An operator steers a lifting tool by a handle of two parallel tubes. Each tube lies in two clamps on the tool's top plate. This is the lower half of such a clamp.

- Plate: 8 mm thick, its pad 56 mm wide across the tube, with an M6 tapped hole under the tube's axis.
- Tube: 28 mm outside, axis 24.5 mm above the plate.
- Upper half: begins 0.5 mm above the tube's axis. Its two M5 screws come down 19 mm either side of the axis and reach 10 mm into this half.
- The next clamp on the tube is 60 mm away.
- Load: up to 250 N, up or down.
- Loosening the clamp must free the tube to slide, to trim the tool's balance, while this half stays put.
- Quantity: 320 a year.

This half must stay on the plate while the tube is free, so it has a fixing of its own: one M6 screw in the middle, under the tube. An 11.5 mm counterbore leaves a 6 mm floor. A button head 3.3 mm high then ends 9.3 mm above the plate, and the tube's underside is at 10.5 mm, so the tube slides over it.

The top face is 24 mm high, 0.5 mm below the tube's axis. With the same at the upper half, a 1 mm gap remains, and the screws squeeze the tube before the halves meet.

The M5 threads are 13 mm deep, more than the 10 mm that the screws reach. A width of 50 mm leaves 3.5 mm outside them and stays on the plate's pad. The length along the tube is 22 mm.

6061 is light on a tool that is lifted all day. The outline is one constant profile, so it is milled with the block on its side, then drilled from the tube's side.

CAD program (CadQuery, mm):

```python
"""Clamp saddle, drawn on its side: the plate is at y = 0, Y points up from it, and the tube runs along Z."""

import math
import cadquery as cq

COARSE = {4: 0.7, 5: 0.8, 6: 1, 8: 1.25, 10: 1.5, 12: 1.75, 16: 2, 20: 2.5}
CLEARANCE = {4: 4.5, 5: 5.5, 6: 6.6, 8: 9, 10: 11, 12: 13.5}  # ISO 273
SIDES = (-1, 1)
HANDLE_D = 28
CLAMP_W = 50
CLAMP_H = 24
CLAMP_T = 22
CLAMP_GAP = 1
CLAMP_SCREWS = 19
SADDLE_FLOOR, SADDLE_COUNTERBORE = 6, 11.5


def tapped(at, thread, depth):
    """A threaded hole, down along -Y; thread is a coarse size. It is drilled three pitches deeper."""
    pitch = COARSE[thread]
    r = round(thread - pitch + 0.001, 1) / 2
    drilled = depth + 3 * pitch
    point = drilled + r / math.tan(math.radians(118 / 2))
    return (
        cq.Workplane("XY", origin=at)
        .polyline([
            (0, 0),
            (thread / 2, 0),
            (thread / 2, -depth),
            (r, -depth),
            (r, -drilled),
            (0, -point),
        ])
        .close()
        .revolve(360, (0, 0), (0, 1))
    )


half = (
    cq.Workplane("XY")
    .box(CLAMP_W, CLAMP_H, CLAMP_T, centered=(True, False, False))
    .edges("|Z and <Y")
    .fillet(1.5)
)

tube = (
    cq.Workplane("XY")
    .center(0, CLAMP_H + CLAMP_GAP / 2)
    .circle(HANDLE_D / 2)
    .extrude(CLAMP_T)
)
half = half.cut(tube)

for i in SIDES:
    half = half.cut(tapped((i * CLAMP_SCREWS, CLAMP_H, CLAMP_T / 2), 5, 13))

top = cq.Workplane("XZ", origin=(0, CLAMP_H, CLAMP_T / 2))
half = half.cut(top.circle(SADDLE_COUNTERBORE / 2).extrude(CLAMP_H - SADDLE_FLOOR))
half = half.cut(top.circle(CLEARANCE[6] / 2).extrude(CLAMP_H + 2))

result = half
```
